- Pulls a tool-clamping cone rearward inside a spindle shaft that turns at 25,000 rpm, and leads cleaning air at 6 bar to it.
- Datum: front face of a web in the shaft; distances run rearward, with the bar fully back.
- Web: 4 mm thick, with a 6.5 mm hole.
- Cone: its rear end rests on the datum; tapped M6, 17 mm deep. The foremost 8 mm are kept for a lock screw.
- Shaft bore: 9.2 mm from 4.25 to 76 mm.
- Disc springs of 9.2 mm bore stand from 76 to 218 mm and need 0.2 mm of play on the bar.
- A nut, tapped M8 x 1, bears on them at 218 mm and takes 14 mm of thread.
- Motion: 6.5 mm forward.
- Loads: 1.8 kN pull when clamped; up to 2.65 kN push to free a stuck holder.
- 300 a year.

The web's hole sets the weakest place: only an M6 stem passes it. Bored 2.5 mm for air, its thread root has 13 mm² left. That carries 1.8 kN at 138 MPa and the 2.65 kN push at 204 MPa, which suits 42CrMo4.

The bar is 241 mm long. Its 20 mm stem ends in a shoulder 7 mm behind the web, so the 6.5 mm stroke leaves 0.5 mm. Next comes a 9.15 mm guide land, with 0.05 mm play in the shaft. Under the discs the bar is 9.0 mm, which gives them their 0.2 mm.

The tail is 14 mm of M8 x 1, with a 2 mm relief so that the nut can screw home against its shoulder.

It is turned, threaded and ground on the sliding diameters. The air bore is nearly 100 diameters deep and is the slow operation.

The model, in CadQuery:

```python
"""Drawbar.

The model's z runs rearward from the bar's front end, which lies 9 mm in front of the web's front face.
BAR_Z, WEB_Z and BAR_NUT_Z are places along the spindle, counted from the shaft's front face.
"""

import cadquery as cq

EDGE = 0.4  # chamfer on turned edges
SLIP = 0.05  # play of spigots and guides

BAR_NUT_Z = 266
CONE_THREAD_D = 6
BAR_THREAD_D = 8
THREAD_EDGE = 0.6
DUCT_D = 2.5
WEB_Z = 48
WEB_T = 4
BAR_D = 9.2
DRAW_STROKE = 6.5
BAR_Z = 39
BAR_TAIL = 14
DISC_ID = 9.2
BAR_LAND, DISC_PLAY = 71, 0.2  # behind its guide land the bar leaves the discs the play of DIN 2093
BAR_L = BAR_NUT_Z + BAR_TAIL - BAR_Z
BAR_TRAVEL = DRAW_STROKE + 0.5
BAR_STEM = WEB_Z + WEB_T + BAR_TRAVEL - BAR_Z
GROOVE_D, GROOVE_W = BAR_THREAD_D - 1.4, 2

cone_r = CONE_THREAD_D / 2
land_r = (BAR_D - SLIP) / 2
disc_r = (DISC_ID - DISC_PLAY) / 2
thread_r = BAR_THREAD_D / 2
shoulder = BAR_L - BAR_TAIL

# half section: radius, height
outline = [
    (DUCT_D / 2, 0),
    (cone_r - THREAD_EDGE, 0),
    (cone_r, THREAD_EDGE),
    (cone_r, BAR_STEM),
    (land_r - EDGE, BAR_STEM),
    (land_r, BAR_STEM + EDGE),
    (land_r, BAR_LAND),
    (disc_r, BAR_LAND),
    (disc_r, shoulder),
    (GROOVE_D / 2, shoulder),
    (GROOVE_D / 2, shoulder + GROOVE_W),
    (thread_r, shoulder + GROOVE_W),
    (thread_r, BAR_L - THREAD_EDGE),
    (thread_r - THREAD_EDGE, BAR_L),
    (DUCT_D / 2, BAR_L),
]

result = cq.Workplane("XZ").polyline(outline).close().revolve(360, (0, 0, 0), (0, 1, 0))
```
